The pan motor of a drone's camera gimbal hangs under a flat plate and needs a housing that keeps dust and rain off, centres it and limits its turn. The motor is 36 mm in diameter and 18 mm high, with an 18 mm spigot 1.2 mm long on its upper face and four M2 threads on a 22 mm circle, at 45° to the fore-and-aft line, reached through the plate. Measured down from that face, a turning hub 46 mm in diameter begins at 18 mm; from it a 2.5 mm stop pin rises 6 mm at 19.8 mm radius, and must meet a fixed M3 screw at the rear, 14 mm down, under up to 0.12 N m; build 150 a year.

A round cup does all three jobs, and turning from 6061 bar puts its bore and walls on one axis. The 1.5 mm floor is clamped between plate and motor. It is thicker than the spigot is long, so its 18 mm bore centres the motor without the spigot touching the plate.

The wall must leave room for the stop pin, which sweeps out to 21.05 mm. I set the inside at 21.5 mm radius and the outside at 23 mm, flush with the hub. The cup is 18.5 mm high and ends 1 mm above the hub: close enough to shield the motor, with no rubbing.

The stop screw goes through the rear wall. At 0.12 N m the pin pushes with 0.12 / 0.0198 = 6 N, so three turns of M3 in the 1.5 mm wall are enough. The holes are drilled and tapped in a jig, and the cup is anodised black.

The part in CadQuery (millimetres):

```python
"""Pan housing. A cup round the pan motor; z runs from its seat to its rim."""

import cadquery as cq

CLEAR = {2: 2.4, 2.5: 2.9, 3: 3.4}  # clearance holes, ISO 273 medium
GM_H = 18
GM_PCD = 22
BASE_PILOT = 18
PAN_CUP_D, PAN_CUP_T, PAN_CUP_H = 46, 1.5, 18.5
PAN_SCREW_UP = 4

r = PAN_CUP_D / 2
cup = (
    cq.Workplane("XZ")
    .polyline([
        (BASE_PILOT / 2, 0),
        (r, 0),
        (r, PAN_CUP_H - 0.5),
        (r - 0.5, PAN_CUP_H),
        (r - PAN_CUP_T, PAN_CUP_H),
        (r - PAN_CUP_T, PAN_CUP_T),
        (BASE_PILOT / 2, PAN_CUP_T),
    ])
    .close()
    .revolve(360, (0, 0, 0), (0, 1, 0))
)

gm_holes = (
    cq.Workplane("XY")
    .polarArray(GM_PCD / 2, 45, 360, 4)
    .circle(CLEAR[2] / 2)
    .extrude(PAN_CUP_T)
)
stop_screw = (
    cq.Workplane("XZ", origin=(0, 0, PAN_CUP_T + GM_H - PAN_SCREW_UP))
    .circle(3 / 2)
    .extrude(r + 1)
)  # stop screw, aft

result = cup.cut(gm_holes).cut(stop_screw)
```
